A gear motor hangs under a lead screw and drives it through a coupling. This part holds the motor in line with the screw.

- Above: a round bearing housing, 91.95 mm outside, with a flat lower face. Four M6 screws pass up through it at (±29, -27) and (±20, 28) from the axis. They also clamp this part.
- The screw's 6 mm end reaches 20 mm below that face.
- Below: the motor, 42 mm across, with a 25 mm pilot 2 mm high and four M4 threads on a 35 mm circle. Its 8 mm shaft stands 22 mm above its face.
- Coupling: 20 mm across and 30 long, with a clamp screw in each half that is tightened from the front after assembly.
- Load: the motor's 0.7 kg, and 0.7 N m of torque at peak.
- Indoor, dry. 200 a year.

Alignment matters most here, because a coupling this short forgives little. A turned piece can have both centring bores cut in one chucking, 92 mm for the housing and 25 mm for the motor, so they share an axis. I turn it from 6061 aluminium.

The shafts set its length. With 20 mm of screw end, 22 mm of motor shaft and 6 mm between them, the two faces stand 48 mm apart, and each shaft sits 12 mm deep in the coupling.

The barrel is 50 mm outside with 3 mm walls. That leaves 12 mm round the coupling, and the heads of the M6 screws pass outside it. The flange under the housing is 6 mm thick, with a 3 mm rim that centres it.

Two 12 mm windows at the front, 15 and 34 mm above the motor's face, let a key reach both clamp screws.

CAD program (FreeCAD, mm):

```python
"""Motor bell."""

import math

import FreeCAD as App
import Part
from FreeCAD import Vector

CLEAR = {3: 3.4, 4: 4.5, 5: 5.5, 6: 6.6}
LEAD = 0.4
SPINE_PORTS = ((-29, -27), (29, -27), (-20, 28), (20, 28))
HOUSING_D = 92
MOTOR_PCD = 35
MOTOR_PILOT = 25
BELL_D, BELL_H, BELL_WALL, BELL_FLANGE, BELL_WINDOW, BELL_WINDOWS_Z = 50, 48, 3, 6, 12, (15, 34)


def polar(bearing, r):
    return r * math.sin(math.radians(bearing)), -r * math.cos(math.radians(bearing))


def circle_of(pcd, count, start=0):
    return [polar(start + 360 * k / count, pcd / 2) for k in range(count)]


UP = Vector(0, 0, 1)
FORWARD = Vector(0, -1, 0)


def drilled(places, d, depth, above=0, axis=UP):
    """Holes that run against the axis from each place."""
    return [Part.makeCylinder(d / 2, depth + above, place - axis * depth, axis) for place in places]


def revolved(profile):
    """A solid of revolution about z, from its half section (radius, z)."""
    points = [Vector(r, 0, z) for r, z in profile]
    face = Part.Face(Part.makePolygon(points + points[:1]))
    return face.revolve(Vector(0, 0, 0), UP, 360)


def turned(outside, inside, lead=LEAD):
    """A turned piece from its steps (diameter, from z, to z), outside and inside; every projecting corner has a lead-in chamfer."""
    corners = [Vector(d / 2, z, 0) for d, *span in outside for z in span]
    corners += [Vector(d / 2, z, 0) for d, *span in inside[::-1] for z in span[::-1]]
    profile = []
    for before, corner, after in zip([corners[-1], *corners], corners, [*corners[1:], corners[0]]):
        a, b = corner - before, after - corner
        if a.cross(b).z > 0 and min(a.Length, b.Length) > 2 * lead:
            profile += [corner - a * (lead / a.Length), corner + b * (lead / b.Length)]
        else:
            profile.append(corner)
    return revolved([(p.x, p.y) for p in profile])


MOTOR_BELL = (((BELL_D, 0, BELL_H - BELL_FLANGE), (HOUSING_D + 2 * BELL_WALL, BELL_H - BELL_FLANGE, BELL_H + 3)),
              ((MOTOR_PILOT, 0, BELL_WALL), (BELL_D - 2 * BELL_WALL, BELL_WALL, BELL_H), (HOUSING_D, BELL_H, BELL_H + 3)))


def make_motor_bell():
    """It centres the lift motor on the bearing housing; a key reaches the coupling through its windows.

    z = 0 is the motor's face, the housing's lower face lies at z = 48, and the front is toward -y.
    """
    holes = drilled([Vector(*p, BELL_H) for p in SPINE_PORTS], CLEAR[6], BELL_FLANGE)
    holes += drilled([Vector(*p, BELL_WALL) for p in circle_of(MOTOR_PCD, 4)], CLEAR[4], BELL_WALL)
    holes += drilled([Vector(0, -BELL_D / 2, z) for z in BELL_WINDOWS_Z], BELL_WINDOW, 2 * BELL_WALL, 1, FORWARD)
    return turned(*MOTOR_BELL).cut(holes)


result = make_motor_bell()
Part.show(result)
```
